Design the seat for a quadcopter's battery. Datum: upper face of the lower plate z = 0, craft axis x = y = 0, nose toward +y.

The pack is 118 long (y), 37 wide, 26 high, 0.286 kg, centred on the axis. Swollen, it is 39.5 x 28. It goes in by hand from the nose and must not slide out again; a strap at y = 52 passes through the plate outside x = ±21.6 and holds it down. Above is a soft ceiling at z = 31 from y = -30 to 3.5, and a hard one at z = 32 out to y = ±40. Frame posts leave 45 mm between them at y = ±38.5.

The plate has M3 holes at (±12, 66.5) and (±25.5, -24), for countersunk screws. Four rubber buttons, 6 across and 1.4 high, stand at x = ±15, y = -3 and -25. A 34 x 112 x 1 rubber sheet, notched at its sides to clear the buttons, goes under the pack, and a foam disc 1.5 thick behind it.

Hard landing: 80 N down, 21 N level. 25 a year.

The posts leave 45 mm and a swollen pack needs 39.5, so the trough is 40 mm inside with 1.6 mm walls: 43.2 mm outside. Sintered PA12 makes walls, stop and ramp in one piece without a tool. It is built on its floor.

The front stop must hold the pack yet let it in. It is a sill 3.4 mm high, 1.5 mm above the rubber sheet, with a 30° ramp outside. The pack tips over it, 0.3 mm under the ceiling if swollen, and is then strapped. The mouth flares 2.5 mm a side to guide it. The closed rear end leaves room for the foam disc.

The floor is only 1.4 mm thick, to save height. The rubber sheet lies 0.5 mm deep in it, so the pack doesn't catch its edge. Round openings clear the four buttons. The screws sit where there is depth for their heads: two in the sill, two in ears as high as the sill.

The model, in build123d:

```python
"""Cradle. Trough for the battery, with a flared mouth toward the nose and a ramped sill that stops the pack from sliding out."""

import math
from build123d import *

M3_CLEAR = 3.2
SLIDE_FIT = 0.3  # a side, round the rubber sheet in its recess
BATTERY_W = 37
BATTERY_L, BATTERY_Y = 118, 0
CRADLE_WALL, CRADLE_END, CRADLE_H = 1.6, 2, 19
CRADLE_FLOOR, CRADLE_PLAY, CRADLE_MOUTH_Y, CRADLE_FLARE = 1.4, 1.5, 66, (2.5, 5)
SILL_H, SILL_FROM, SILL_TO, RAMP_ANGLE, RAMP_EDGE = 3.4, 61, 70, 30, 0.7  # the front stop, and the ramp up to it
SILL_SCREW_AT, EAR_AT, EAR_R = (12, 66.5), (25.5, -24), 4.6
GRIP_W = 34
GRIP_L = 112
GRIP_SUNK = 0.5
BUMPER_T = 1.5
BATTERY_REAR = BATTERY_Y - BATTERY_L / 2
BAY_HALF = BATTERY_W / 2 + CRADLE_PLAY
CRADLE_HALF = BAY_HALF + CRADLE_WALL
MAIN_Y = -14  # middle of the four buttons
DAMPER_X = 15
DAMPER_Y = 11
DAMPER_BUTTON_D = 6
UP = (Align.CENTER, Align.CENTER, Align.MIN)
SIDES = (1, -1)


def four(x, y, middle=0):
    return [(i * x, middle + j * y) for j in SIDES for i in SIDES]


CRADLE_SCREWS = [(s * x, y) for x, y in (SILL_SCREW_AT, EAR_AT) for s in SIDES]
DAMPERS = four(DAMPER_X, DAMPER_Y, MAIN_Y)

stop, flare_x, flare_y = BATTERY_REAR - BUMPER_T, BAY_HALF + CRADLE_FLARE[0], CRADLE_MOUTH_Y - CRADLE_FLARE[1]
ramp_y = SILL_TO + (SILL_H - RAMP_EDGE) / math.tan(math.radians(RAMP_ANGLE))
with BuildPart() as cradle:
    with BuildSketch() as walls:
        Polygon((0, stop - CRADLE_END), (CRADLE_HALF, stop - CRADLE_END), (CRADLE_HALF, flare_y), (flare_x + 1.2, CRADLE_MOUTH_Y - 0.6), (flare_x, CRADLE_MOUTH_Y),
                (BAY_HALF, flare_y), (BAY_HALF, stop), (0, stop), align=None)
        mirror(about=Plane.YZ)
        fillet(walls.vertices().group_by(Axis.Y)[0], CRADLE_END)
    extrude(amount=CRADLE_H)
    with BuildSketch(Plane.YZ):
        Polygon((stop, 0), (ramp_y, 0), (ramp_y, RAMP_EDGE), (SILL_TO, SILL_H), (SILL_FROM + SILL_H - CRADLE_FLOOR, SILL_H), (SILL_FROM, CRADLE_FLOOR), (stop, CRADLE_FLOOR), align=None)
    extrude(amount=BAY_HALF, both=True)
    with BuildSketch():  # the sill widens with the mouth, and two ears take the rear screws
        Polygon((BAY_HALF, flare_y), (flare_x, CRADLE_MOUTH_Y), (BAY_HALF, SILL_TO), align=None)
        with Locations(EAR_AT):
            Circle(EAR_R)
            Rectangle(EAR_AT[0] - CRADLE_HALF, 2 * EAR_R, align=(Align.MAX, Align.CENTER))
        mirror(about=Plane.YZ)
    extrude(amount=SILL_H)
    with BuildSketch(Plane((0, BATTERY_Y, CRADLE_FLOOR))):  # the grip pad lies sunk, so that nothing catches its edge
        RectangleRounded(GRIP_W + 2 * SLIDE_FIT, GRIP_L + 2 * SLIDE_FIT, 3)
    extrude(amount=-GRIP_SUNK, mode=Mode.SUBTRACT)
    with Locations(*[(x, y, SILL_H) for x, y in CRADLE_SCREWS]):
        CounterSinkHole(M3_CLEAR / 2, 6.72 / 2, counter_sink_angle=90)  # ISO 10642 M3
    with Locations(*DAMPERS):  # room for the dampers' buttons
        Cylinder(DAMPER_BUTTON_D / 2 + 0.4, CRADLE_FLOOR, align=UP, mode=Mode.SUBTRACT)

result = cradle.part
```
